Design an airless tyre for a field rover of about 60 kg on sand, gravel and rock. We need eight a year and have no money for a mould.

It slides from one side onto a drum of 167.8 mm diameter and is trapped between two lips of 172 mm diameter, 100 mm apart. The drum has four slots at 45°, 6.4 mm wide and 1.7 mm deep, open toward the side from which the tyre comes; each ends 32 mm past the drum's middle. The tyre must come off again for replacement.

The axle stands 125 mm above the ground. The fork's inner faces are 58 mm from the middle plane. At 46 mm ahead of and behind the axle, arched webs leave a half-round opening of 54.7 mm radius, centred 92 mm above the axle.

The wheel carries up to 300 N, and its brake can hold 26 N m.

With no mould, the tyre is sintered from PA12 powder, lying on its side. Sixteen cells run right through its width, so the loose powder falls out and sand does too. Between them stand bowed spokes under a 3 mm tread. They are 4 mm thick halfway up, but only about 2 mm where they meet the middle of the tread. PA12 is hard, so grip has to come from shape: sixteen zigzag lugs, 4 mm high.

The tread is crowned and drops 9 mm toward the sides. A square shoulder would hit the fork's arched webs; the crown leaves about 2.7 mm, even with the tyre against a lip.

The bore is 168.4 mm, 0.6 mm over the drum, and the width is 99.6 mm, 0.4 mm less than the space between the lips. Sintering strays by about 0.3%, so 0.5 mm on the bore and 0.3 mm on the width; at worst 0.1 mm of play is left on each. With a bore of 168 mm and a width of 100 mm, a tyre could stick on the drum, or keep the second lip from seating. Four keys, 6 mm wide, 1.7 mm high and 63 mm long, take the torque. The tips of opposite keys are 165 mm apart, so they reach 1.4 mm into the drum's slots and clear the floors by 0.3 mm. They end 0.5 mm short of the slots' ends, so that the tyre meets the lip before its keys stop it. At 26 N m each carries 77 N, about 0.9 MPa on its flank, so no glue is needed.

The model, in CadQuery:

```python
"""Tyre. Airless and printed, with open cells under a crowned tread. It slides onto the rim from inboard, between the lips of rim and hub cover; its four keys drive it."""

import math
import cadquery as cq

WHEEL_R = 125
TYRE_W, TYRE_BORE, CROWN_DROP, LUG_H, LUG_W, LUG_SWING = 99.6, 168.4, 9, 4, 6, 13  # play of 0.4 between the lips and 0.6 on the drum, as sintering strays by 0.3%
CELLS, CELL_R, TREAD, SPOKE, SPOKE_BOW, CELL_ROOT = 16, 86, 3, 4, 8, 4
TYRE_KEYS, TYRE_KEY_W, TYRE_KEY_H, TYRE_KEY_L = 4, 6, 1.7, 63  # opposite tips are 165 apart; the keys end 0.5 short of the slots' ends
AXIS = (0, 0, 0), (0, 0, 1)


def polar(r, angle):
    return r * math.cos(math.radians(angle)), r * math.sin(math.radians(angle))


def half_section(*corners):
    """The section of a round piece, through corners (diameter, z)."""
    return cq.Workplane("XZ").polyline([(d / 2, z) for d, z in corners]).close()


def crowned(inner_r, lift):
    """The section from inner_r out to the tyre's crown, raised by lift. It lies toward -x."""
    half = TYRE_W / 2
    crown = [(CROWN_DROP * max(k**2 - 0.02, 0) - (WHEEL_R - LUG_H + lift), half * k) for k in (-1, -0.7, -0.4, -0.14, 0.14, 0.4, 0.7, 1)]
    return cq.Workplane("XZ").polyline([(-inner_r, half), (-inner_r, -half)] + crown).close()


def tyre_cell():
    """The room between two bowed spokes."""
    spoke = [(CELL_R, -1), (CELL_R + 12, SPOKE_BOW - 2), (WHEEL_R - LUG_H - 1, -SPOKE_BOW / 2)]
    half = math.degrees(SPOKE / 2 / spoke[1][0])
    first = [polar(r, a + half) for r, a in spoke]
    second = [polar(r, a + 360 / CELLS - half) for r, a in spoke]
    section = (
        cq.Sketch()
        .arc(*first)
        .segment(first[2], second[2])
        .arc(*second[::-1])
        .arc(second[0], polar(CELL_R, spoke[0][1] + 180 / CELLS), first[0])
        .assemble()
        .vertices(cq.selectors.BoxSelector((0, -1, -1), (CELL_R + 1, CELL_R, 1)))
        .fillet(CELL_ROOT)
        .reset()
    )
    room = crowned(TYRE_BORE / 2, -TREAD).revolve(360, (0, 0, 0), (0, 1, 0))
    return cq.Workplane("XY").placeSketch(section).extrude(TYRE_W, both=True).intersect(room)


LUG_SPAN = math.degrees(math.asin((LUG_SWING + LUG_W / 2) / WHEEL_R))


def tyre_lug():
    """One zigzag ridge across the tread."""
    ridge = [(LUG_SWING * (-1) ** k, (k - 2) * TYRE_W / 4) for k in range(5)]
    crown = crowned(TYRE_BORE / 2, LUG_H - WHEEL_R + polar(WHEEL_R, LUG_SPAN)[0]).extrude(TYRE_W, both=True).rotate(*AXIS, 180)
    return (
        cq.Workplane("YZ")
        .workplane(offset=CELL_R)
        .polyline([(t - LUG_W / 2, z) for t, z in ridge] + [(t + LUG_W / 2, z) for t, z in ridge[::-1]])
        .close()
        .extrude(WHEEL_R)
        .intersect(crown)
    )


cell, lug, half = tyre_cell(), tyre_lug(), TYRE_W / 2
bore = half_section((0, -half), (TYRE_BORE + 1, -half), (TYRE_BORE, 1 - half), (TYRE_BORE, half - 1), (TYRE_BORE + 1, half), (0, half))
tyre = crowned(TYRE_BORE / 2 - 1, 0).revolve(360, (0, 0, 0), (0, 1, 0)).cut(bore.revolve(360, (0, 0, 0), (0, 1, 0)))
for k in range(CELLS):
    tyre = tyre.union(lug.rotate(*AXIS, 2 - LUG_SPAN + k * 360 / CELLS))
for k in range(CELLS):
    tyre = tyre.cut(cell.rotate(*AXIS, k * 360 / CELLS))
keys = cq.Workplane("XY").polarArray(TYRE_BORE / 2, 45, 360, TYRE_KEYS).box(2 * TYRE_KEY_H, TYRE_KEY_W, TYRE_KEY_L)

result = tyre.union(keys)
```
